Design a connector that joins two copper wires of 1 to 6 mm², fine strands in ferrules, and carries 32 A in a damp-proof breaker box. One wire comes in from each end, and an M4 x 10 screw driven from above presses on each. Measured from the centre of the underside, those screws stand 18 apart along the length, each over a support. The same piece is used in two places: in one it sits between plastic cheeks 8.3 apart and is held by a 3.5 mm screw through its middle; in the other it is clamped to an earthed steel strip by an M4 stud, under a spring washer of 7 mm. A wire must not be cut by its screw. With two in every box, that makes 40,000 a year.

Brass C360 conducts well and cuts cleanly, and a plain block needs no forming tool. It is sawn from 8 x 10 bar to 28 long, then drilled, tapped, tumbled and nickel plated.

The 8 mm width drops between the cheeks. A 4.3 hole through the middle passes either fixing and leaves (8 − 4.3) × 10 = 37 mm², so 32 A gives 0.9 A/mm².

Each end has a 5 mm bore, 9.5 deep, centred 4.3 above the underside. Its top is at 6.8, which leaves 3.2 of M4 thread in the 10 mm height. The bores stop short of the middle hole.

The tap drill's point ends 0.5 above the bore's floor. If it went deeper, it would leave a pit under the screw where strands could be sheared. The wire is pressed on whole metal instead.

The model, in build123d:

```python
"""Terminal."""

from build123d import *

BAR_W, BAR_L, BAR_H, BAR_HOLE = 8, 28, 10, 4.3
WIRE_D, WIRE_Z, WIRE_DEPTH, CLAMP_PITCH = 5, 4.3, 9.5, 18  # the screw runs free across the bore and presses the wire on its floor
CLAMP_D = 4
TAP_DRILL = 3.3
TAP_DEPTH, TAP_DRILL_DEPTH = 5.6, 6.7  # tap and drill end inside the bore, so its floor stays whole under the wire


def end_plane(side, y, z):
    """Parallel to an end face of the block and facing out of it, with its y upward."""
    return Plane(origin=(0, side * y, z), x_dir=(-side, 0, 0), z_dir=(0, side, 0))


def drilled(d, depth):
    """A blind hole down from z = 0, with the drill's point."""
    with BuildPart() as p:
        with BuildSketch(Plane.XZ):
            Polygon((0, 0), (0, -depth - 0.3 * d), (d / 2, -depth), (d / 2, 0), align=None)
        revolve()
    return p.part


with BuildPart() as p:
    with BuildSketch():
        Rectangle(BAR_W, BAR_L)
    extrude(amount=BAR_H)
    Hole(BAR_HOLE / 2)
    with Locations(*[end_plane(side, BAR_L / 2, WIRE_Z) for side in (1, -1)]):
        add(drilled(WIRE_D, WIRE_DEPTH), mode=Mode.SUBTRACT)
    with Locations((0, 0, BAR_H)), GridLocations(0, CLAMP_PITCH, 1, 2):  # M4, tapped into the wire bores
        Hole(CLAMP_D / 2, TAP_DEPTH)
        add(drilled(TAP_DRILL, TAP_DRILL_DEPTH), mode=Mode.SUBTRACT)

result = p.part
```
